Two of these carry the shaft of a toothed-belt pulley at the end of a welding robot's track, one on each side of the belt, and one of them also carries the gearbox and motor; 120 are needed a year. The shaft's axis lies 70 mm out from a steel end plate and runs in 20 × 42 × 12 mm ball bearings whose pulley-side faces are 27.5 mm from the belt's middle; two M8 screws come through the plate 37.5 mm from that middle, 30 mm above and below the axis, and a sheet cover, 108 mm high inside, is held 133 mm out by two M6 screws 26.5 mm above and below it. The gearbox housing centres by a 36.94 mm spigot, 3 mm long, with four M5 screws on a 53 mm circle, at 45° to the line from plate to cover, and brings 64 N m of reaction, while the belt, with its pretension, pulls the shaft toward the plate with up to 4 kN, shared by the pair.

The bearing and the gearbox spigot must share one axis, so both seats are machined in one set-up. The blank is 6061 flat bar, 133 × 90 × 20 mm: its length reaches from plate to cover, and its height clears the cover by 9 mm at top and bottom.

The bearing sits 12 mm deep in the pulley-side face, in a bore 0.012 mm under 42 mm. Behind it a 37 mm hole leaves a 2.5 mm shoulder for the outer ring, and the same hole takes the spigot from outside. The remaining 8 mm gives both room.

Belt pull presses the end of the bar onto the plate. The 64 N m reaction becomes 64 / 0.06 = 1.1 kN across the two M8 screws, which reach 15 mm into their threads. The cover's M6 threads are 12 mm deep.

Both pieces get the four M5 threads, though only one carries the gearbox. That keeps a single part for left and right.

CAD program (FreeCAD, mm):

```python
"""Drive cheek: x runs out from the end plate, y along the bar's height from the shaft's axis, z from the outer face to the pulley-side one."""

from math import cos, radians, sin

import FreeCAD as App
import Part
from FreeCAD import Vector

PX = Vector(1, 0, 0)
NX = Vector(-1, 0, 0)
PZ = Vector(0, 0, 1)
PITCH = {3: 0.5, 4: 0.7, 5: 0.8, 6: 1.0, 8: 1.25, 12: 1.75}
LEAD = 0.5  # lead-in chamfer
TIGHT = 0.012  # a bearing's seat: k5 on a shaft, N7 in a bore
SHEET_T = 2
BOX_L = 135
PULLEY_Y = 70  # out from each end plate
FORK_T = 20
FORK_H = 90
FORK_L = BOX_L - SHEET_T
FORK_BOLT_Z = 30
BOX_SCREW_Z = 26.5
SHAFT_D = 20
PULLEY_BEARING = (SHAFT_D, 42, 12)  # 6004
BELL_PILOT = 37
BELL_PCD = 53


def polar(r, angle, z=0):
    return Vector(r * cos(radians(angle)), r * sin(radians(angle)), z)


def circle(pcd, angles, z=0):
    return [polar(pcd / 2, a, z) for a in angles]


def tapped(m, at, out, depth, through=False):
    """A set of like holes: their mouths, the way out of them, and their depth."""
    return (m, at, out, depth, through, PITCH[m])


def cut_holes(part, *sets):
    """Cuts sets of holes in the part that is being built."""
    for d, at, out, depth, through, pitch in sets:
        for p in at:
            if not through:  # the tap drill runs three pitches further
                part = part.cut(Part.makeCylinder((d - pitch) / 2, depth + 3 * pitch, p, -out))
            part = part.cut(Part.makeCylinder(d / 2, depth, p, -out))
    return part


FORK_ROOT = tapped(8, [Vector(0, y, FORK_T / 2) for y in (-FORK_BOLT_Z, FORK_BOLT_Z)], NX, 18)
FORK_TIP = tapped(6, [Vector(FORK_L, y, FORK_T / 2) for y in (-BOX_SCREW_Z, BOX_SCREW_Z)], PX, 12)
FORK_BELL = tapped(5, [Vector(PULLEY_Y, 0, 0) + p for p in circle(BELL_PCD, range(45, 360, 90), FORK_T)], PZ, FORK_T, through=True)

_, outside, width = PULLEY_BEARING
seat_r = (outside - TIGHT) / 2
mouth_r = outside / 2 + LEAD
mouth = Vector(PULLEY_Y, 0, FORK_T)

cheek = Part.makeBox(FORK_L, FORK_H, FORK_T, Vector(0, -FORK_H / 2, 0))
cheek = cheek.cut(Part.makeCylinder(seat_r, width, mouth, -PZ))
cheek = cheek.cut(Part.makeCone(mouth_r, seat_r, mouth_r - seat_r, mouth, -PZ))
cheek = cheek.cut(Part.makeCylinder(BELL_PILOT / 2, FORK_T, mouth, -PZ))
cheek = cut_holes(cheek, FORK_ROOT, FORK_TIP, FORK_BELL)

result = cheek.removeSplitter()
Part.show(result)
```
